A robot's servo motor and its input gear meet end to end, and this part joins them. Each has a ground 31.99 mm shaft end, 26 mm long, with a 10 × 8 mm key that is 22 mm long and sunk 5 mm. Both shafts have shoulders, and a long screw through the gear draws everything together; the shaft ends must not touch. A lip seal for a 50 mm shaft runs on the outside at up to 4,700 rpm, with grease on one side and stone dust in the air. Peak torque is 60 N m. The yearly need is 4,500, three for each arm.

Two equal shafts in line call for a plain sleeve. It is 53 mm long, against 26 + 26 mm of shaft, so 1 mm stays open between the ends. The screw then clamps the sleeve between the two shoulders.

The outside is 50 mm and serves as the seal's track. At 4,700 rpm the lip rubs at π × 0.05 × 78 = 12 m/s, which would soon wear a groove in soft steel. I therefore use 16MnCr5, case-hardened, with track and bore ground.

The 32 mm bore leaves 0.01 mm of play, so the sleeve goes on by hand and the gear still runs true. One keyway, 10 mm wide, is broached from end to end and serves both keys. The thinnest wall, at its corners, is 5.2 mm. Open at both ends, the keyway alone would let grease pass inside the sleeve, round the lip seal and into the motor with its brake. So both end faces and the keyway's two mouths get liquid flange sealant at assembly, before the screw draws them against the shoulders. The motor's end needs it too, as grease can also creep in along the screw. Whoever changes a motor has to clean these faces and seal them anew.

At 60 N m a key presses with 3,750 N on 12 × 3 mm, about 104 MPa, which the hardened flank bears.

CAD program (build123d, mm):

```python
"""Motor coupling."""

from collections import namedtuple
from build123d import *

Round = namedtuple("Round", "outside bore", defaults=[()])  # steps of (diameter, length) from z = 0
Key = namedtuple("Key", "width height length sunk room", defaults=[0.2])  # room: over its back, in the hub
Ring = namedtuple("Ring", "bore outside width")  # a bearing or a lip seal
LEAD_IN = 0.5
STUB, SUN_BORE = 15, 75  # two other shafts of the arm, which this part doesn't use
KEYS = {STUB: Key(5, 5, 14, 3), 19: Key(6, 6, 16, 3.5), 32: Key(10, 8, 22, 5),  # by shaft: DIN 6885-1
        17: Key(5, 3, 12, 1.9, 0.1), 40: Key(12, 6, 20, 3.9), SUN_BORE: Key(20, 8, 45, 5.4),  # DIN 6885-3, the low form
        25: Key(5, 3, 20, 1.9, 0.1)}  # lower still, for a thin-walled hollow shaft; this part uses only the key for 32
SCREW_BORES = (6.6, 9, 14)  # in turned pieces; they are only drilled
MOTOR_SEAL = Ring(50, 72, 12)
MAIN_SHAFT = 32
COUPLING_LENGTH = 53
COUPLING = Round([(MOTOR_SEAL.bore, COUPLING_LENGTH)], [(MAIN_SHAFT, COUPLING_LENGTH)])


def contour(steps, sign, chamfer=LEAD_IN, sharp=()):
    """(radius, z) along a row of steps, outside (sign 1) or inside (-1), with a lead-in on each edge."""
    points, z = [], 0
    for k, (d, length) in enumerate(steps):
        for end, other, way in ((z, k - 1, 1), (z + length, k + 1, -1)):
            rise = sign * (d - steps[other][0]) / 2 if 0 <= other < len(steps) else 2 * chamfer
            edge = [(d / 2 - sign * chamfer, end), (d / 2, end + way * chamfer)] if d and chamfer and rise >= 1.5 * chamfer and length > 2 * chamfer and d not in sharp else [(d / 2, end)]
            points += edge[::way]
        z += length
    return points


def turned(piece, chamfer=LEAD_IN):
    """The outer and the inner contour of a turned piece."""
    return contour(piece.outside, 1, chamfer), contour(piece.bore or [(0, length_of(piece))], -1, chamfer, SCREW_BORES)


def length_of(piece):
    return sum(length for _, length in piece.outside)


def half_section(outer, inner):
    with BuildSketch(Plane.XZ, mode=Mode.PRIVATE) as sketch:
        Polygon(*outer, *inner[::-1], align=None)
    return sketch.sketch


def key_for(d):
    return KEYS[round(d)]


def keyway_top(d):
    return round(d / 2 - key_for(d).sunk + key_for(d).height + 0.2, 2)


def broach(d):
    Box(keyway_top(d), key_for(d).width, 400, align=(Align.MIN, Align.CENTER, Align.CENTER), mode=Mode.SUBTRACT)


with BuildPart() as coupling:
    revolve(half_section(*turned(COUPLING)))
    broach(MAIN_SHAFT)  # open at both ends: its mouths and the end faces get liquid flange sealant at assembly

result = coupling.part
```
